- Non-return valve under the piston of an oil damper, in a circuit breaker that may have to open again right after closing.
- Piston's underside, the datum: flat, with six ports 3 across on a circle of 21.
- The valve rides on the piston's tail, 11.94 across. A clip 20 across holds it from 1.6 below the datum.
- Cylinder bore: 26 at its narrowest.
- Piston going down: the ports must be shut, against 110 bar from below.
- Piston going up: oil must pass freely, so that a light spring lifts the piston by 10 in 50 ms.
- Mineral oil, down to -5 °C, 10,000 strokes.
- 1,000 a year.

A loose flat ring does this without a spring: oil from below presses it on the ports, and oil from above pushes it off.

It is 25 across with a 12.3 bore. The play on the tail lets it shift by 0.18, and it still covers the ports by 0.3 at their outer side. Round its rim it leaves π/4 × (26² - 25²) = 40 mm² for the refill, about as much as the six ports with 42.

I take stainless sheet 0.76 thick. Over a 3 port, 11 MPa bends it with 1.24 × 11 × (1.5/0.76)² = 53 MPa. It weighs just over 2 g, so the oil moves it at once, and it has 0.84 of lift above the clip.

The ring is laser-cut and then tumbled, because a burr would hold it off its seat and let the damper leak.

CAD program (build123d, mm):

```python
"""Valve disc. Shuts the piston's ports on the way down. It drops on the way up, so that the damper is ready within 50 ms for a trip that follows a closing.

z = 0 is the ring's lower face, not the piston's underside; with the ring down on its clip it lies 1.6 below that."""

from build123d import *

FOIL = 0.76
VALVE_DISC = (12.3, 25, FOIL)


def outline(points, plane=Plane.XY):
    """A closed outline; a third number rounds that corner."""
    with BuildSketch(plane) as sketch:
        Polygon(*[p[:2] for p in points], align=None)
        for u, v, radius in (p for p in points if len(p) == 3):
            fillet(sketch.vertices().sort_by_distance((u, v, 0))[0], radius)
    return sketch.sketch


def section(points):
    """Half the section (radius, height) of a round piece."""
    return outline(points, Plane.XZ)


def steps(start, *lands, bore=0):
    """Half the section of a stepped piece; each land is (diameter, the height at which it ends)."""
    points = [(bore / 2, start)]
    for d, end in lands:
        points += [(d / 2, points[-1][1]), (d / 2, end)]
    return section(points + [(bore / 2, points[-1][1])])


def sleeve(bore, d, length):
    with BuildPart() as part:
        revolve(steps(0, (d, length), bore=bore))
    return part.part


result = sleeve(*VALVE_DISC)
```
